The nose of a quadcopter is a cage of two upright side plates with the FPV camera between them. This is the left one; the right is its mirror image.

Datum: x aft from the aircraft's centre, h up from the nose floor, in mm.

- All M3 screws lie in one vertical plane, 12.5 from the centreline, and enter 5 mm.
- From below: the floor at x = −67.8, h = 0; the deck at x = −26, h = 8.
- From above: the battery plate at x = −26, h = 31, whose front edge is at x = −29.5; the nose plate at x = −63.5 and −33, h = 34.
- The camera is 19 or 20 wide, with two M2 screws a side, 4.5 apart. It tilts up from 0 to at least 45°. Some cameras have one screw a side.
- The nose plate's camera presses with 12.8 N; crashes hit the nose.
- Wet outdoor use.
- 1,500 a year.

Threads must enter the plate's edge from above and below, which laminate would not hold, so it is milled from aluminium 6061 and anodised. The screw plane is 12.5 mm out and the camera needs 10 mm, which leaves 2.5 mm each side of the screws: a 5 mm plate.

One foot stands on the floor and a leg on the deck, with an arch between them. The top has a 3 mm step, so the battery plate and nose plate sit at their own heights. Blind holes are tapped 7 to 7.5 mm deep for the 5 mm of screw. The two under the nose plate run out into openings.

The camera pivots in a slot with 1.5 mm of travel, for cameras with one screw. The second screw follows an arc of 4.5 mm radius, which allows 0 to 70°.

Pockets 2 mm deep outside and 1.8 mm inside save weight and leave 1.2 mm where they overlap, or 0.8 mm at the rail's groove.

The part in build123d (millimetres):

```python
"""Left side plate. Stands upright about y = 0, with its outer face toward -y."""

import math
from build123d import *

ARM_T = 5
PLATE_T = 3
FOOT_DROP = 7  # from the ground up to the nose floor; drops out of the heights h
STANDOFF_L = 23
Z_ARM = FOOT_DROP
Z_MIDDLE = Z_ARM + ARM_T
Z_DECK = Z_MIDDLE + PLATE_T
Z_TOP = Z_DECK + STANDOFF_L
Z_ROOF = Z_TOP + PLATE_T
M3 = 3
M3_CORE = 2.5
M2_CLEAR = 2.2
CAGE_Y = 12.5
NOSE_FOOT = (-67.8, CAGE_Y)
CAGE_LEG = (-26, CAGE_Y)
ROOF_SCREWS = [(-63.5, CAGE_Y), (-33, CAGE_Y)]
SIDE_T = 5  # leaves 20 between the plates, for a 19 or 20 mm micro camera
H_DECK, H_TOP, H_ROOF = Z_DECK - Z_ARM, Z_TOP - Z_ARM, Z_ROOF - Z_ARM
STEP_X = -29.8  # down to the seat of the battery plate
SIDE_EDGE = [(-71.8, 0, 0), (-63.8, 0, 0), (-63.5, 8, 2.2), (-55.3, 21.5, 7), (-44, 24.2, 25), (-33.6, 24.2, 4), (-30, H_DECK, 0), (-21.2, H_DECK, 0),
             (-24.7, 21.5, 2.2), (-21, 28.7, 1), (-21, H_TOP, 0), (STEP_X, H_TOP, 0), (STEP_X, H_ROOF, 0), (-35.5, H_ROOF, 0), (-38.8, 31.6, 2.2), (-58, 31.6, 2.2),
             (-60.5, H_ROOF, 0), (-66.5, H_ROOF, 0), (-73.3, 26.8, 40), (-78.9, 18.3, 1), (-71.8, 9.8, 2.2)]
SIDE_CHAMFER = 0.4
POCKET_DEPTH = (2, 1.8)  # outer face, inner face
UPPER_POCKET = [(-73, 16.9, 1.1), (-67.5, 18.4, 4), (-59.4, 18.4, 1.1), (-55.2, 23.7, 4), (-36, 27, 1.1), (-29.6, 25, 1.1), (-29.6, 29.7, 1.1), (-60.5, 29.7, 1.1),
                (-60.5, 27, 1.2), (-70.6, 27, 1.1)]
RAIL_GROOVE, GROOVE_DEPTH = [(-53, 27, 0.8), (-48.7, 27, 0.8), (-47.5, 28, 0.8), (-35, 28, 0.8), (-35, 29.7, 0.8), (-53, 29.7, 0.8)], 0.4
LOWER_POCKET = [(-70.2, 9.8, 1.1), (-64.3, 9.8, 1.1), (-60, 17, 1.1), (-67.3, 17, 3), (-74.5, 14.9, 1.1)]
RAIL_POCKET = [(-54, 20, 1.1), (-36, 20, 1.1), (-33.5, 11, 1.1), (-28.8, 11, 1.1), (-28.8, 17.8, 1.1), (-25.4, 17.8, 1.1), (-26.4, 22, 1.1), (-29.6, 22, 1.1),
               (-29.6, 29.7, 1.1), (-37, 29.7, 1.1), (-37, 35, 1.1), (-60, 35, 1.1), (-60, 27, 1.1)]  # inner face, open above and toward the arch
OUTER_POCKETS, INNER_POCKETS = (UPPER_POCKET, LOWER_POCKET), (RAIL_POCKET, LOWER_POCKET)
NOSE_WINDOW = [(-76.2, 16, 1.1), (-69.2, 17.9, 1.1), (-69.2, 23.5, 6), (-65.3, 34, 1.05), (-72, 25.3, 10)]
LOWER_WINDOW = [(-70.7, 11.6, 1.1), (-64.4, 11.6, 1.1), (-61.8, 16, 1.1), (-67.2, 16, 2), (-73, 14.3, 1.1)]
LEG_WINDOW = [(-39, 29.7, 1.1), (-36, 27, 1.1), (-29.6, 25, 1.1), (-29.6, 29.7, 1.1)]
CAMERA_PIVOT = (-64.3, 20.4)  # micro camera, M2 side screws
PIVOT_TRAVEL = 1.5  # forward, for a camera on one screw a side
CAMERA_HOLES = 4.5  # a digital camera's second screw stands this far above its pivot
CAMERA_TILT = (0, 70)  # lens up; the second screw's slot is an arc about the pivot
FOOT_TAP, TOP_TAP = (7.5, 8.5), (7, 7.8)
ROOF_TAPS = [(7, 8.7), (5.8, 6.6)]  # these two run out into the tilt slot and the leg's window


def outline(corners, radius=0):
    """A face through the corners, each rounded with its own radius or else the one given."""
    if sum(a[0] * b[1] - b[0] * a[1] for a, b in zip(corners, corners[1:] + corners[:1])) < 0:
        corners = corners[::-1]
    with BuildSketch() as sketch:
        Polygon(*[c[:2] for c in corners], align=None)
        for x, y, *own in corners:
            if r := own[0] if own else radius:
                fillet(sketch.vertices().sort_by_distance((x, y, 0))[0], r)
    return sketch.sketch


SIDE_TAPS = [*[(x, H_ROOF, -1, *depths) for (x, _), depths in zip(ROOF_SCREWS, ROOF_TAPS)], (CAGE_LEG[0], H_TOP, -1, *TOP_TAP),
             (NOSE_FOOT[0], 0, 1, *FOOT_TAP), (CAGE_LEG[0], H_DECK, 1, *FOOT_TAP)]


def side_windows():
    least, most = CAMERA_TILT
    with BuildSketch() as windows:
        for window in (NOSE_WINDOW, LOWER_WINDOW, LEG_WINDOW):
            add(outline(window))
        with Locations((CAMERA_PIVOT[0] - PIVOT_TRAVEL / 2, CAMERA_PIVOT[1])):
            SlotCenterToCenter(PIVOT_TRAVEL, M2_CLEAR)
        with BuildLine(mode=Mode.PRIVATE) as path:
            CenterArc(CAMERA_PIVOT, CAMERA_HOLES, 90 - most, most - least)
        SlotArc(path.edge(), M2_CLEAR)
    return windows.sketch


outside = Plane.XZ.offset(SIDE_T / 2)
with BuildPart() as side:
    extrude(outside * outline(SIDE_EDGE), -SIDE_T)
    chamfer(side.edges().filter_by(Plane.XZ), SIDE_CHAMFER)
    for pocket in OUTER_POCKETS:
        extrude(outside * outline(pocket), -POCKET_DEPTH[0], mode=Mode.SUBTRACT)
    extrude(outside * outline(RAIL_GROOVE), -POCKET_DEPTH[0] - GROOVE_DEPTH, mode=Mode.SUBTRACT)
    for pocket in INNER_POCKETS:
        extrude(outside.offset(-SIDE_T) * outline(pocket), POCKET_DEPTH[1], mode=Mode.SUBTRACT)
    extrude(outside * side_windows(), -SIDE_T, mode=Mode.SUBTRACT)
    for x, h, way, tapped, drilled in SIDE_TAPS:
        with BuildSketch(Plane((x, 0, h), x_dir=(1, 0, 0), z_dir=(0, -way, 0))):
            Polygon((0, 0), (M3 / 2, 0), (M3 / 2, tapped), (M3_CORE / 2, tapped), (M3_CORE / 2, drilled),
                    (0, drilled + M3_CORE / 2 * math.tan(math.radians(20))), align=None)
        revolve(axis=Axis((x, 0, 0), (0, 0, 1)), mode=Mode.SUBTRACT)

result = side.part
```
